A swivel table finds its zero when a flag on its arm enters an optical sensor. We need that flag, one per table, 150 a year.

Datum: the arm's top face and centreline, radii from the swivel axis. The arm is 20 wide and 2 thick and ends at R109. It has two M2.5 threads at R103.5, 5 mm either side of the centreline.

The sensor's slot opens toward the axis at R117 and ends at R126. It is open from 4.2 mm below the arm's top face to 1.8 mm above it.

At each end of travel a solid block meets the arm's edge between R91.5 and R107, and stands 2 mm above the arm's top face. The block must touch the arm only. The flag carries no load, but it has to keep its shape in a cleanroom for years.

Without load, the flag only has to be thin, flat and rustproof: 304 sheet, 0.8 mm, laser-cut and stepped in a joggle die, which presses both bends at once.

The foot is 17 mm wide on the 20 mm arm. Each edge lies 1.5 mm inside the arm's, so the end blocks strike the arm and never the flag. Two 2.9 mm holes give the M2.5 screws a little adjustment.

The step drops just past the arm's tip, with 1 mm between them. It puts the blade 2.4 to 3.2 mm below the arm's top face, which leaves 1 mm to the slot's lower side and more above. The blade ends at R122, 5 mm inside the slot, and its corners stay at least 3 mm short of the floor.

The blade is 22.5 mm wide, with a wing on one side only. The wing starts at R113, outside the blocks' reach.

CAD program (OpenSCAD, mm):

```openscad
// Home flag.

$fn = 96;
eps = 0.01;

CLEAR_M2_5 = 2.9;  // ISO 273 medium
ARM_W = 20;
FLAG_T = 0.8;
HOME_FOOT_X0 = 99;
HOME_LEG = 110;
HOME_DROP = 3.2;
HOME_TIP = 122;
HOME_WING = 14;
HOME_WING_X = 113;
HOME_FOOT_W = ARM_W - 3;  // it stays inside the arm's edges, clear of the stops
HOME_HOLES = [[103.5, -5], [103.5, 5]];

HOME_PLAN = [
    [HOME_FOOT_X0, HOME_FOOT_W / 2, 1],
    [HOME_TIP, HOME_FOOT_W / 2, 1],
    [HOME_TIP, -HOME_WING, 1],
    [HOME_WING_X, -HOME_WING, 1],
    [HOME_WING_X, -HOME_FOOT_W / 2, 0],
    [HOME_FOOT_X0, -HOME_FOOT_W / 2, 1]
];

function xy(p) = [p[0], p[1]];
function unit(v) = v / norm(v);

// Arc of radius r at corner p, between its neighbours a and b.
function arc(a, p, b, r) =
    let (
        u = unit(a - p),
        v = unit(b - p),
        half = acos(u * v) / 2,
        centre = p + unit(u + v) * r / sin(half),
        start = p + u * r / tan(half) - centre,
        a0 = atan2(start[1], start[0]),
        sweep = (cross(u, v) < 0 ? 1 : -1) * (180 - 2 * half),
        steps = ceil($fn / 4)
    )
    [for (i = [0:steps])
        let (angle = a0 + sweep * i / steps)
        centre + r * [cos(angle), sin(angle)]];

// A face through corners [x, y, radius]; radius 0 is sharp.
module outline(points) {
    n = len(points);
    polygon([
        for (i = [0:n - 1])
            let (p = points[i])
            each p[2] > 0
                ? arc(xy(points[(i + n - 1) % n]), xy(p), xy(points[(i + 1) % n]), p[2])
                : [xy(p)]
    ]);
}

// Side view of a flag: foot, leg and blade, bent at one thickness.
module joggle(x0, leg, drop, x1) {
    t = FLAG_T;
    outline([
        [x0, 0, 0],
        [leg, 0, t],
        [leg, -drop, 2 * t],
        [x1, -drop, 0],
        [x1, t - drop, 0],
        [leg + t, t - drop, t],
        [leg + t, t, 2 * t],
        [x0, t, 0]
    ]);
}

difference() {
    intersection() {
        rotate([90, 0, 0])
            linear_extrude(height = 2 * ARM_W, center = true)
                joggle(HOME_FOOT_X0, HOME_LEG, HOME_DROP, HOME_TIP);
        linear_extrude(height = 4 * HOME_DROP, center = true)
            outline(HOME_PLAN);
    }
    for (h = HOME_HOLES)
        translate([h[0], h[1], -eps])
            cylinder(d = CLEAR_M2_5, h = FLAG_T + 2 * eps);
}
```
